Please design the lid that closes a servo's gear room and bolts the servo to its frame. Datum: centre of the servo's base, x toward the motor, z up, mm.

It sits on a lip 38.8×18.8 (corners R1.7) at z28.5, on a 40×20 body that ends at z27.45. Four M2×14 screws at ±17.6, ±7.6, heads ø4×1.6, enter threads that start at z28.5. The frame takes it at z27.5 by four ø4.5 openings at ±24.25, ±5.

It holds a ø13×3.5 bearing at x−10.3, underside z36.2, carrying 403 N sideways; a ø6 shaft passes through and needs 0.2 end play. It steadies two pins: ø2.5 at x0.9, tip z39.0, 210 N; ø2 at x10.2, tip z38.7. Wheels below z36.1 sweep ø17.6 at x−10.3, ø15.3 at x0.9 and ø15 at x10.2. The horn needs everything under z42. Dusty, dry use; 10,000 a year.

The bearing's 403 N should go straight into the frame, so the 3 mm mounting tabs and the bearing seat are one piece of milled 6061-T6, anodised black.

The gear room is a slot 17.9 wide. It clears the ø17.6 wheel by 0.15 and leaves side walls of 1.05 mm and end walls of 0.75.

A boss ø13.5 and 1 mm high keeps 1.4 mm of metal over the relief above the bearing; without it 0.4 would remain. The shaft hole is ø6.4. Its gap of 0.2 a side stops grit but not fine dust, so it must be filled with grease at assembly.

The pin sockets are 0.01 loose, so that the lid drops over both pins at once. They are reamed to z 39.3, clear of the tips, and drilled to z 39.8. Seat, sockets and rebate are cut in one set-up to hold their centres. Seat and sockets must be plugged for anodising, since a coat 0.01 thick would narrow them by 0.01 and take up the pins' play. Screw heads sink into corner recesses 1.7 deep, and two slots in the roof save mass.

The part in CadQuery (millimetres):

```python
"""Top case."""

import cadquery as cq

LENGTH, WIDTH, HEIGHT, CORNER_R = 40, 20, 40.5, 1
Z_HIGH_SEAM = 27.5
TOP_BEVEL = 0.4
LEAD_IN, SMALL_LEAD_IN = 0.3, 0.2  # on the bearing seat; on the pin sockets
BOSS_D, Z_BOSS = 13.5, 41.5
SCREW_X, SCREW_Y, RECESS_R, RECESS_DEPTH = 17.6, 7.6, 2.1, 1.7
TAB_SPAN, TAB_T, TAB_R, TAB_BLEND, TAB_EDGE = 54, 3, 1.5, 0.5, 0.2
MOUNT_X, MOUNT_Y, MOUNT_D, MOUNT_SLOT = 24.25, 5, 4.5, 2.5
LIP_INSET, LIP_H, LIP_R, LIP_PLAY = 0.6, 1, 1.7, 0.05  # stepped seams, play a side
ROOF_T = 1.2
Z_HIGH_LIP = Z_HIGH_SEAM + LIP_H
M2 = (2, 0.4, 1.6, 2.2, 4, 1.6)
PINION_1, WHEEL_2 = (0.3, 13, 0.5), (0.3, 49, -0.5)
PINION_3, OUTPUT_WHEEL = (0.4, 13, 0.5), (0.4, 43, -0.5)


def centres(pinion, wheel):
    return pinion[0] * (pinion[1] + wheel[1]) / 2


X_OUTPUT = -10.3
X_MIDDLE = X_OUTPUT + centres(PINION_3, OUTPUT_WHEEL)
X_OUTER = X_MIDDLE + centres(PINION_1, WHEEL_2)
Z_MOTOR = 21.2
Z_ROOF = 36.2
GEAR_ROOM_R, SHAFT_HOLE_D = 8.95, 6.4
ROOF_SLOT_L, ROOF_SLOT_W, ROOF_SLOT_X, ROOF_SLOT_Y = 19, 6, 5.5, 5.5
MIDDLE_PIN, OUTER_PIN = (2.5, 17.8, Z_MOTOR), (2, 11.8, 26.9)
PIN_SLIP = 0.01
REAM_STOCK = 0.2
PIN_SUMP = 0.5
Z_PIN_SOCKET = 39.3
UPPER_BEARING = (6, 13, 3.5)
SEAT_SHOULDER = 0.6
SEAT_RELIEF = 0.2
SHAFT_END_PLAY = 0.2
Z_SHOULDER = Z_ROOF + UPPER_BEARING[2] + SHAFT_END_PLAY
CASE_SCREWS = [(sx * SCREW_X, sy * SCREW_Y) for sx in (-1, 1) for sy in (-1, 1)]
MOUNT_HOLES = [(sx * MOUNT_X, sy * MOUNT_Y) for sx in (-1, 1) for sy in (-1, 1)]
GEAR_PINS = [(X_MIDDLE, MIDDLE_PIN), (X_OUTER, OUTER_PIN)]


def level(z, x=0):
    return cq.Workplane("XY", origin=(x, 0, z))


def turned(profile):
    """The solid of a half section given as (diameter, z) corners."""
    points = [(d / 2, z) for d, z in profile]
    return cq.Workplane("XZ").polyline(points).close().revolve(360, (0, 0, 0), (0, 1, 0))


def seat(d, depth, lead=LEAD_IN):
    """A flat-bottomed bore with a lead-in, from z = 0 up."""
    return turned([(0, 0), (d + 2 * lead, 0), (d, lead), (d, depth), (0, depth)])


def pin_socket(pin_d, fit, depth, sump=PIN_SUMP):
    """A reamed socket with a lead-in and the end of its drilled hole, from z = 0 up."""
    d, drill_d, lead = pin_d + fit, pin_d - REAM_STOCK, SMALL_LEAD_IN
    return turned([(0, 0), (d + 2 * lead, 0), (d, lead), (d, depth), (drill_d, depth), (drill_d, depth + sump), (0, depth + sump)])


def mounting_tabs():
    """The tumbler rounds their upper edges."""
    return (
        level(Z_HIGH_SEAM)
        .rect(TAB_SPAN, WIDTH)
        .extrude(TAB_T)
        .edges("|Z")
        .fillet(TAB_R)
        .pushPoints(MOUNT_HOLES)
        .circle(MOUNT_D / 2)
        .cutThruAll()
        .rarray(TAB_SPAN, 2 * MOUNT_Y, 2, 2)
        .rect(TAB_SPAN - 2 * MOUNT_X, MOUNT_SLOT)
        .cutThruAll()
        .faces(">Z")
        .edges()
        .fillet(TAB_EDGE)
    )


z_tab, z_ledge = Z_HIGH_SEAM + TAB_T, HEIGHT - RECESS_DEPTH

# Walls, with a blend at the root of each tab that runs out at the flush sides
body = level(z_tab).rect(LENGTH, WIDTH).extrude(HEIGHT - z_tab).edges("|Z").fillet(CORNER_R)
root = cq.selectors.BoxSelector(
    (-LENGTH / 2 - 1, -WIDTH / 2 - 1, z_tab - 0.1),
    (LENGTH / 2 + 1, WIDTH / 2 + 1, z_tab + 0.1),
)
case = (
    level(Z_HIGH_SEAM)
    .rect(TAB_SPAN, TAB_SPAN)
    .extrude(TAB_T)
    .union(body)
    .edges(root)
    .fillet(TAB_BLEND)
    .intersect(level(0).rect(LENGTH + 2 * TAB_BLEND, WIDTH).extrude(HEIGHT))
    .union(mounting_tabs())
)

# The top: the body less a recess for each screw head
side = WIDTH - 2 * (SCREW_Y - RECESS_R)
recesses = (
    level(z_ledge)
    .rarray(LENGTH, WIDTH, 2, 2)
    .rect(side, side)
    .extrude(RECESS_DEPTH)
    .edges("|Z")
    .fillet(RECESS_R)
)
case = case.cut(recesses).faces(">Z").edges().chamfer(TOP_BEVEL)
boss = level(HEIGHT, X_OUTPUT).circle(BOSS_D / 2).extrude(Z_BOSS - HEIGHT)
case = case.union(boss).faces(">Z").edges().chamfer(TOP_BEVEL)

# Rebate, gear room and lightening slots
inset = LIP_INSET - LIP_PLAY
rebate = (
    level(Z_HIGH_SEAM)
    .rect(LENGTH - 2 * inset, WIDTH - 2 * inset)
    .extrude(LIP_H)
    .edges("|Z")
    .fillet(LIP_R + LIP_PLAY)
)
gear_room = (
    level(Z_HIGH_LIP)
    .slot2D(-2 * X_OUTPUT + 2 * GEAR_ROOM_R, 2 * GEAR_ROOM_R)
    .extrude(Z_ROOF - Z_HIGH_LIP)
)
roof_slots = (
    level(Z_ROOF)
    .pushPoints([(ROOF_SLOT_X, ROOF_SLOT_Y), (ROOF_SLOT_X, -ROOF_SLOT_Y)])
    .slot2D(ROOF_SLOT_L, ROOF_SLOT_W)
    .extrude(HEIGHT - ROOF_T - Z_ROOF)
)
case = case.cut(rebate).cut(gear_room).cut(roof_slots)

# Bearing seat, relieved over the inner ring
case = (
    case.cut(seat(UPPER_BEARING[1], Z_SHOULDER - Z_ROOF).translate((X_OUTPUT, 0, Z_ROOF)))
    .cut(level(Z_SHOULDER, X_OUTPUT).circle(UPPER_BEARING[1] / 2 - SEAT_SHOULDER).extrude(SEAT_RELIEF))
    .cut(level(Z_ROOF, X_OUTPUT).circle(SHAFT_HOLE_D / 2).extrude(HEIGHT - Z_ROOF + BOSS_D))
)

# Pin sockets, reamed 0.3 deeper than the longest pin reaches
for x, (pin_d, _, _) in GEAR_PINS:
    case = case.cut(pin_socket(pin_d, PIN_SLIP, Z_PIN_SOCKET - Z_ROOF).translate((x, 0, Z_ROOF)))

case = case.cut(level(0).pushPoints(CASE_SCREWS).circle(M2[3] / 2).extrude(Z_BOSS))

result = case
```
